When an android talks, its front teeth show between the lips. One row sits on the fixed frame, one on the moving jaw. Datum for each row: on the mid-plane, level with its flat seat, 6.5 mm ahead of the screws.

- Each seat has two pilot holes for 2 mm pan-head screws, 7 mm apart, 6.5 mm behind the datum. The screws are driven from the side of the teeth.
- With the jaw shut the two seats face each other 21 mm apart, the lower one set 2 mm back. The rows must not touch.
- Levers for the lips pass in front: nothing more than 3 mm ahead of the datum.
- The mouth's corners purse inward, so a row may be 35 mm wide at most.
- Soft skin slides over the teeth.
- 200 rows a year.

Two seats with the same screws let one piece serve as both rows: the lower is the upper turned over. Each is 10 mm high, which leaves 1 mm between the edges when the jaw is shut.

Only the front shows, so eight teeth are enough. Their widths fall from 5.2 mm in the middle to 3.6 mm at the ends, and they stand on a shallow arch. The row is about 33 mm wide and stays clear of the pursed corners. Seen from the front, each tooth has corners of 1.3 mm radius. That alone would leave the edges round its front face square, and the gum's edges too, and they would chafe the soft skin that slides over them. So all of these are rounded to 0.5 mm.

The gum is a band 3.5 mm thick and 4.8 mm wide, so that inside its rounding the underside is still flat as far as the end teeth's sides. Behind it a 2.5 mm plate fills the arch and takes the two screws, whose heads lie hidden behind the teeth.

I print it in resin, standing on the gum, for a smooth, tooth-like surface straight from the machine. Only the gum's edge on the build plate, where the first layers spread a little, is rubbed smooth with fine abrasive paper.

The model, in build123d:

```python
"""Teeth. Eight front teeth on their gum, drawn as the upper row; the lower is the same piece turned over."""

import math
from build123d import *

TEETH_H = 10
TEETH_SCREW = (3.5, 6.5)
TEETH = [(2.7, 5.2), (7.6, 4.6), (11.3, 4), (14, 3.6)]  # x, width
ARCH = 0.045
EDGE_ROUND = 0.5  # soft skin slides over these edges


def outline(*corners, radius=0):
    with BuildSketch() as sketch:
        Polygon(*(corners if sum(a[0] * b[1] - a[1] * b[0] for a, b in zip(corners, corners[1:] + corners[:1])) > 0 else corners[::-1]), align=None)
        if radius:
            fillet(sketch.vertices(), radius)
    return sketch.sketch


def strap(*rounds):
    """The outline of the gum: circles (u, v, radius), each joined to the next by tangents."""
    with BuildSketch() as sketch:
        for (u, v, r), (p, q, s) in zip(rounds, rounds[1:]):
            heading, spread = math.atan2(q - v, p - u), math.acos((r - s) / math.hypot(p - u, q - v))
            Polygon(*[(a + c * math.cos(heading + k * spread), b + c * math.sin(heading + k * spread)) for a, b, c, k in ((u, v, r, -1), (p, q, s, -1), (p, q, s, 1), (u, v, r, 1))], align=None)
        for u, v, r in rounds:
            with Locations((u, v)):
                Circle(r)
    return sketch.sketch


def both_sides(rows):
    return [(-r[0], *r[1:]) for r in rows[::-1] if r[0]] + list(rows)


arch, gum = [(x, ARCH * x * x, width) for x, width in both_sides(TEETH)], 3.5
with BuildPart() as part:
    extrude(strap(*[(x, y, 2.4) for x, y, _ in arch]), amount=-gum)
    extrude(outline(*[(x, y) for x, y, _ in arch]), amount=-2.5)
    levels = part.edges().group_by(Axis.Z)
    fillet(levels[0] + levels[-1], EDGE_ROUND)  # the gum's edges, at the teeth and at the seat
    for x, y, width in arch:
        facing = Plane((x, y, -TEETH_H / 2 - 1), x_dir=(1, 2 * ARCH * x, 0), z_dir=(2 * ARCH * x, -1, 0))
        with BuildPart(mode=Mode.PRIVATE) as tooth:
            with BuildSketch(facing):
                RectangleRounded(width, TEETH_H - 2, 1.3)
            extrude(amount=1.3, both=True)
            fillet(tooth.faces().sort_by(Axis(facing.origin, facing.z_dir))[-1].edges(), EDGE_ROUND)  # round the front face
        add(tooth.part)
    with Locations(*[(s * TEETH_SCREW[0], TEETH_SCREW[1], 0) for s in (1, -1)]):
        Hole(1.2, gum)

result = part.part
```
